This plate closes the connector box at the back of a welding robot's base and carries all plugs from the cabinet. Positions are from the middle of the box's opening, in mm.

- Opening 190 × 104, corners R10, in a flat back of 230 × 145. M5 threads at (±103, ±60) and (0, ±60).
- Two M36 sockets (flange 46, nut 41 across flats), two M20 (flange 30, nut 24) and one M30 welding socket (flange 42, nut 36).
- The M30 body has a rib 3 wide and 2.6 deep, reaching 17.5 from its centre. It must stop the socket from turning when a plug is locked.
- A lid of 124 × 54, with M3 screws on 114 × 36, carries a 100 × 44 board that passes into the box.
- One M5 earth point, which earths the base as well: toothed washers go under the heads of the plate's six M5 screws.
- Rubber gaskets lie under plate and lid. Grinding dust and spatter outside.
- 800 a year.

The plate has to hold five sockets and a lid inside a 190 × 104 mm opening, so the layout comes first. The M36 pair and the welding socket share one long side. The lid's window takes the other long side, and the two M20 sockets fill the corner beside it. The tightest gap, between an M36 flange and the lid, is 1 mm.

I laser-cut it from 3 mm S235: 800 a year with this many holes needs no press tool. Three millimetres is more than the welding socket's 2.6 mm rib, so the nut clamps the plate and not the rib. It also gives the lid's M3 threads six turns. A slot 3.4 mm wide runs 2.6 mm out from the welding socket's hole and holds the rib.

The window is 104 × 46 mm, which passes the board with 1 mm to spare at its long edges and leaves at least 4 mm of land for the lid's gasket. The outline, 226 × 140 mm, covers an 18 mm land round the opening. Powder coat protects the plate, with the earth point and the lid's M3 threads masked. Gasket and coat part the plate from the base, so the toothed washers under the six M5 screws must bite through to bare steel and carry the earth across.

The model, in build123d:

```python
"""Connector plate."""

import math
from collections import namedtuple
from build123d import *

Tap = namedtuple("Tap", "face m depth spots through fine", defaults=([(0, 0)], False, 0))
Pocket = namedtuple("Pocket", "face length width corner depth over", defaults=(0, 0))
Slot = namedtuple("Slot", "face length width depth over", defaults=(0,))


def facing(normal, x=0, y=0, z=0):
    """The plane through (x, y, z) that looks along the normal."""
    return Plane((x, y, z), x_dir=(0, 1, 0) if normal[0] else (1, 0, 0), z_dir=normal)


def polar(radius, angle):
    return radius * math.cos(math.radians(angle)), radius * math.sin(math.radians(angle))


def corners(length, width):
    return [(length / 2, width / 2), (-length / 2, width / 2), (-length / 2, -width / 2), (length / 2, -width / 2)]


UP = (0, 0, 1)
REAR = (-1, 0, 0)
PITCH = {3: 0.5, 4: 0.7, 5: 0.8, 6: 1, 8: 1.25, 10: 1.5, 12: 1.75, 16: 2}
CLEAR = {3: 3.4, 4: 4.5, 5: 5.5, 6: 6.6, 8: 9, 10: 11, 16: 18}
DRAFT = 1.5
STOCK = 3  # on the faces of a casting that are cut
BOX_W = 236
BOX_X = -316
BOX_H = 150
PLATE_T = 3
HATCH_FACE = Pocket(facing(REAR, BOX_X, 0, BOX_H / 2), BOX_W + 20, BOX_H + 20, 5, over=STOCK + 4)
HATCH_TAPS = Tap(HATCH_FACE.face, 5, 11, corners(206, 120) + [(0, 60), (0, -60)], True)
HATCH_PLATE = (226, 140, 6)
PANEL = {"Motor power socket": (36, 62, 24), "Encoder socket": (36, 6, 24), "Welding socket": (30, -68, 26), "Gas inlet": (20, -79, -32), "Feeder socket": (20, -49, -14)}  # thread, place
WELD_KEY = (3, 17.5)
EARTH_AT = (-30, 16)
BOARD_AT = (30, -27)
BATTERY_WINDOW = (104, 46, 3)
BATTERY_LID_SPOTS = corners(114, 36)


def contour(circles, grow=0):
    """The face inside a chain of arcs (x, y, radius) and their tangents, anticlockwise; a negative radius is hollow."""
    rounds = [(Vector(x, y), radius + grow) for x, y, radius in circles]
    runs = []
    for (a, ra), (b, rb) in zip(rounds, rounds[1:] + rounds[:1]):
        out = Vector(polar(1, math.degrees(math.atan2((b - a).Y, (b - a).X) - math.acos((ra - rb) / (b - a).length))))
        runs.append((a + out * ra, b + out * rb))
    edges = []
    for (start, end), (after, _) in zip(runs, runs[1:] + runs[:1]):
        edges += [Edge.make_line(start, end), Edge.make_tangent_arc(end, end - start, after)]
    return Face(Wire(edges))


def oblong(x, y, length, width, radius):
    """The chain of a rectangle with round corners."""
    return [(x + u, y + v, radius) for u, v in corners(length - 2 * radius, width - 2 * radius)]


def slab(circles, plane, depth, edge=0, grow=0, draft=DRAFT):
    """A contour drawn out from a plane with draft (backward if depth is negative), its far edge rounded."""
    with BuildPart() as body:
        extrude(contour(circles, grow), amount=abs(depth), dir=UP, taper=draft)
        if edge:
            fillet(body.faces().sort_by(Axis.Z)[-1].edges(), edge)
    solid = body.part.solid()
    return (solid if depth > 0 else solid.mirror(Plane.XY)).transform_shape(plane.reverse_transform)


def turned(profile, plane=Plane.XY):
    """A profile of (radius, height) or (radius, height, fillet) revolved about the plane's normal."""
    with BuildPart() as body:
        with BuildSketch(Plane.XZ) as section:
            Polygon(*[point[:2] for point in profile], align=None)
            for r, z, blend in (point for point in profile if len(point) == 3):
                fillet(section.vertices().sort_by_distance((r, z, 0))[0], blend)
        revolve(axis=Axis.Z)
    return body.part.solid().transform_shape(plane.reverse_transform)


def removed(feature):
    """The solids that a machined feature takes away."""
    if isinstance(feature, Pocket):
        return [slab(oblong(0, 0, feature.length, feature.width, feature.corner), feature.face.offset(-feature.depth), feature.depth + feature.over, draft=0)]
    if isinstance(feature, Slot):
        with BuildPart() as tool:
            with BuildSketch(feature.face.offset(feature.over)):
                SlotOverall(feature.length, feature.width)
            extrude(amount=-feature.over - feature.depth)
        return [tool.part]
    if isinstance(feature, Tap):
        pitch = feature.fine or PITCH[feature.m]
        core, floor = (feature.m - pitch) / 2, -feature.depth - 3 * pitch
        end = [(feature.m / 2, floor)] if feature.through else [(feature.m / 2, -feature.depth), (core, -feature.depth), (core, floor)]
        profile = [(0, 1), (feature.m / 2, 1), *end, (0, floor)]
    else:
        r, lead = feature.d / 2, feature.lead
        mouth = [(r + lead, feature.over), *([(r + lead, 0)] if feature.over else []), (r, -lead)] if lead else [(r, feature.over)]
        profile = [(0, feature.over), *mouth, (r, -feature.depth), (0, -feature.depth)]
    tool = turned(profile)
    return [tool.moved(feature.face.location * Pos(*spot)) for spot in feature.spots]


def cut(*features):
    """Machines the features into the piece that is being built."""
    for feature in features:
        add(removed(feature), mode=Mode.SUBTRACT)


BATTERY_LID_TAPS = Tap(facing(UP, *BOARD_AT, PLATE_T), 3, PLATE_T, BATTERY_LID_SPOTS, True)


def connector_plate_blank():
    with BuildSketch() as outline:
        RectangleRounded(*HATCH_PLATE)
        with Locations(*HATCH_TAPS.spots, EARTH_AT):
            Circle(CLEAR[5] / 2, mode=Mode.SUBTRACT)
        for thread, x, y in PANEL.values():
            with Locations((x, y)):
                Circle(thread / 2 + 0.2, mode=Mode.SUBTRACT)
        with Locations(PANEL["Welding socket"][1:]):
            Rectangle(WELD_KEY[1] + 0.3, WELD_KEY[0] + 0.4, align=(Align.MIN, Align.CENTER), mode=Mode.SUBTRACT)  # the socket's rib stands in it, so that locking the plug can't turn it
        with Locations(BOARD_AT):
            RectangleRounded(*BATTERY_WINDOW, mode=Mode.SUBTRACT)
    return outline.sketch


with BuildPart() as plate:
    extrude(connector_plate_blank(), amount=PLATE_T)
    cut(BATTERY_LID_TAPS)

result = plate.part
```
